Operators push a tray of ten slides into a clamping carriage. A rail along each side carries and steers the tray, and also ties the carriage's two end plates together. One design serves both sides; 2,400 a year.

Datum: underside and side edge of the tray.

- The tray is 94 mm wide and 3 mm thick at its edge, weighs under 0.5 kg loaded and slides in lengthwise by hand.
- It needs about 0.3 mm of side play at each edge.
- Ribs and teeth under the tray begin 4.5 mm in from its edge.
- The end plates' inner faces are 363 mm apart. Each has a hole for an M4 screw, 7 mm below the tray's underside and 1.3 mm outside its edge.
- A moving slider passes beneath, its top 13.5 mm below the tray's underside.
- The rail must not stand above the tray's top face.
- Wet with buffer and alcohol; no grease.

The same section is wanted along the full 363 mm, so this is an extrusion sawn to length. At 2,400 a year, about 870 m of profile, a special section is reasonable.

The section is a small step. A ledge 4 mm wide carries the tray's edge and stops short of the ribs underneath. Beside it a wall rises 2.5 mm and steers the tray. The wall is half a millimetre lower than the tray's top, so nothing catches there.

Below the ledge the body is 10 mm wide and 13 mm deep. That leaves 0.5 mm over the slider and gives enough metal round an M4 thread in each end, tapped 14 mm deep. The rail's length therefore sets the distance between the end plates. Turned end for end, the same piece fits the other side.

Aluminium 6063-T6 extrudes cleanly. Anodising gives a hard, smooth track that needs no grease. The tray's few newtons hardly bend it.

The model, in FreeCAD:

```python
"""Tray rail, along x from its middle, with its end screws at y = 0. The tray's underside is at z = 159, its side edge at y = -1.3."""

import FreeCAD as App
import Part
from FreeCAD import Vector

SLIDE_PITCH = 33
SLIDES = [135 + SLIDE_PITCH * k for k in range(10)]
MIDDLE = sum(SLIDES) / len(SLIDES)
SLIDE_W = 161
CARRIERS = (94, 465)
CARRIER_T = 8
RAIL_ENDS = [(-76.3, 152), (20.3, 152)]


def tray_rail_section(x):
    corners = [(-5, 146), (5, 146), (5, SLIDE_W + 0.5), (-1, SLIDE_W + 0.5), (-1, SLIDE_W - 2), (-5, SLIDE_W - 2)]
    points = [Vector(x, y, z) for y, z in corners]
    return Part.Face(Part.makePolygon(points + [points[0]]))


half = MIDDLE - CARRIERS[0] - CARRIER_T
rail = tray_rail_section(-half).extrude(Vector(2 * half, 0, 0))

# Round the long edges, except the inner corner under the tray
inner = Vector(0, -1, SLIDE_W - 2)
long_edges = [e for e in rail.Edges if e.BoundBox.XLength > half and (e.CenterOfMass - inner).Length > 0.1]
rail = rail.makeFillet(0.5, long_edges)

for end in (-1, 1):
    rail = rail.cut(Part.makeCylinder(4 / 2, 14, Vector(end * half, 0, RAIL_ENDS[0][1]), Vector(-end, 0, 0)))

result = rail
Part.show(result)
```
